- Axle for the small front wheel of a robotic mower; the wheel turns on it.
- Fork: two plastic legs with 6.1 mm holes. Their inner faces are 27 mm apart and their outer faces 33.6 mm.
- Wheel: plastic, bore 6.1 mm, hub 26 mm long, between the legs.
- It is pushed in from one side and must be held both ways, yet come out for cleaning with a simple tool.
- Load: 50 N of weight together with 114 N from behind when the wheel strikes a stone, about 125 N in all.
- Up to 120 rpm, in wet grass, soil and fertiliser.
- Yearly need: 40,000.

Strength is easily had. With all 125 N at the middle of a span of 30 mm, a 5.9 mm pin is bent with 125 × 30 / 4 / 20.2 = 46 MPa. Stainless 304 stands over 200, and it doesn't rust in wet grass. The diameter follows from the 6.1 mm holes, with 0.2 mm of play for turning.

One end has a head, 9.5 mm across and 2 mm high, which can't pass the leg. At the other end a groove of 5 mm diameter takes a DIN 6799 clip, which a screwdriver pushes off. The groove starts 33.9 mm from the head, so the fork's 33.6 mm fit between with 0.3 mm to spare and aren't squeezed.

The shank is 37.5 mm long, which leaves almost 3 mm of metal behind the clip. A 0.5 mm chamfer leads it through leg, wheel and leg. At this volume a headed pin is made from wire with hardly any waste.

The part in build123d (millimetres):

```python
"""Caster axle."""

from math import atan2, cos, tan
from build123d import *

CASTER_W = 24
CUT = Mode.SUBTRACT


def outline(corners, z=0, grow=0):
    """The wire through corners (x, y, radius), anticlockwise, moved outward by grow."""
    points, bends = [Vector(c[0], c[1], z) for c in corners], []
    for k, p in enumerate(points):
        a, b = (p - points[k - 1]).normalized(), (points[(k + 1) % len(points)] - p).normalized()
        turn = atan2(a.cross(b).Z, a.dot(b))
        side, out = (1 if turn > 0 else -1), Vector(a.Y + b.Y, -a.X - b.X).normalized()
        p += out * (grow / cos(turn / 2))
        r = max(corners[k][2] + side * grow, 0.3) if len(corners[k]) > 2 and corners[k][2] else 0
        back = r * abs(tan(turn / 2))
        bends.append((p - a * back, p - out * (side * r * (1 / cos(turn / 2) - 1)), p + b * back, r))
    edges = []
    for (start, middle, end, r), after in zip(bends, bends[1:] + bends[:1]):
        if r:
            edges.append(Edge.make_three_point_arc(start, middle, end))
        if (after[0] - end).length > 1e-6:
            edges.append(Edge.make_line(end, after[0]))
    return Wire(edges)


def spun(profile, at=(0, 0), on=Plane.XY):
    """The profile (r, z, radius) revolved about the upright through at."""
    return on * (Pos(*at) * Solid.revolve(Plane.XZ * Face(outline(profile)), 360, Axis.Z))


FORK_GAP = CASTER_W / 2 + 1.5
AXLE = dict(d=5.9, head=9.5, high=2, long=2 * FORK_GAP + 10.5, groove=5, slot=0.75, at=2 * FORK_GAP + 6.9)


def pin_profile(p):
    """A headed pin with a chamfered tip; z = 0 is under its head."""
    return [(0, -p["high"]), (p["head"] / 2 - 0.4, -p["high"]), (p["head"] / 2, 0.4 - p["high"]), (p["head"] / 2, 0), (p["d"] / 2, 0), (p["d"] / 2, p["long"] - 0.5), (p["d"] / 2 - 0.5, p["long"]), (0, p["long"])]


p = AXLE

with BuildPart() as pin:
    add(spun(pin_profile(p)))
    add(spun([(p["groove"] / 2, p["at"]), (9, p["at"]), (9, p["at"] + p["slot"]), (p["groove"] / 2, p["at"] + p["slot"])]), mode=CUT)  # for a DIN 6799 clip

result = pin.part
```
